- Job: close the service opening under a floor-standing robot's base, and come off when the wiring needs attention.
- Datum: the underside of the foot, which stands on the plinth. Nothing may reach below it.
- Recess in the foot: Ø240, 9 mm deep, with a flat floor.
- Opening in the middle of that floor: Ø200.
- A gasket 0.8 mm thick when squeezed lies between floor and plate.
- 5 mbar of air pressure inside; loose battery leads rest on the plate.
- Solvent and overspray outside.
- Needed: 400 a year.

Inside pressure pushes with only 500 Pa x 0.0314 m² = 16 N, so the plate's real task is to press the gasket evenly. A flat disc of 3 mm DC01, cut by laser, deburred and painted, does that cheaply.

It is Ø236, which leaves 2 mm all round in the recess. Eight Ø5.5 holes for M5 screws lie on Ø218, midway between the opening and the plate's edge. Neighbouring screws are 218 x sin 22.5° = 83 mm apart.

Depth is the other limit. Gasket, plate and a 2.75 mm button head add up to 0.8 + 3 + 2.75 = 6.55 mm, so the heads stay 2.45 mm clear of the plinth. No countersinks are needed.

The model, in CadQuery:

```python
"""Bottom plate. In the finished solid z = 0 is the face on the gasket, 8.2 mm above the underside of the foot, and z points down, toward the plinth."""

import cadquery as cq

SUMP_RECESS_D, PLATE_T = 240, 3  # opening underneath
CLEARANCE = {3: 3.4, 4: 4.5, 5: 5.5, 6: 6.6, 8: 9}

result = (
    cq.Workplane("XY")
    .circle((SUMP_RECESS_D - 4) / 2)
    .extrude(PLATE_T)
    .faces(">Z")
    .workplane(origin=(0, 0, PLATE_T))
    .polarArray(218 / 2, 22.5, 360, 8)
    .hole(CLEARANCE[5])
)
```
